- Holds the middle glass of a three-group lens, and keeps the moving front cell on the same axis.
- Datum: lens axis; z counts forward.
- Fixed plate behind: 23 mm bore from z 4.9 to 6.1, then a flat shoulder at 6.1. Shutter parts move directly behind z 4.9.
- Middle glass: 22 mm across, hollow on both sides; its edge lies from z 9.8 to 15.2.
- Front cell: 25.04 mm bore starting at z 7.6. It turns 160° and moves 0.9 mm forward as the user focuses.
- A spring washer, 25.4 mm inside, lies on the shoulder up to z 7.6.
- The front glass comes no nearer than z 16.4.
- Light: a 20.3 mm beam must pass.
- No glare from the inside; 10,000 a year.

Two glasses share an axis only if one piece locates both, so this cell is a sleeve with three fits. A 22.96 mm spigot centres it in the plate. A 22.04 mm seat takes the glass, against a ledge at z 9.8. The 25 mm outside guides the front cell with 0.04 mm of play.

The guide and the glass seat are cut in one chucking, so they run true to each other. The sleeve reaches z 15.3, just past the glass's edge. That leaves the front cell at least 6.5 mm of guide when it is fully out, and clears the front glass by more than 1 mm.

The hole through the ledge is 21 mm, wide enough for the beam. Brass C360 turns cleanly to these fits and, greased, slides well on the moving cell. Black paint, kept off the fits, stops glare. The cell is glued into the plate.

CAD program (FreeCAD, mm):

```python
"""Middle cell."""

import FreeCAD as App
import Part
from FreeCAD import Vector

RING_Z = 4.9

GLASS_R = 12.5
HELIX_Z = 7.6
RELIEF = 1.5
SPIGOT_R = 11.5
CELL_FLOOR = HELIX_Z - RELIEF
MIDDLE_SEAT = 9.8

points = [
    (10.5, RING_Z),
    (SPIGOT_R - 0.02, RING_Z),
    (SPIGOT_R - 0.02, CELL_FLOOR),
    (GLASS_R, CELL_FLOOR),
    (GLASS_R, 15),
    (GLASS_R - 0.3, 15.3),
    (11.02, 15.3),
    (11.02, MIDDLE_SEAT),
    (10.5, MIDDLE_SEAT),
]
profile = Part.makePolygon([Vector(r, 0, z) for r, z in points + points[:1]])
result = Part.Face(profile).revolve(Vector(0, 0, 0), Vector(0, 0, 1), 360)

Part.show(result)
```
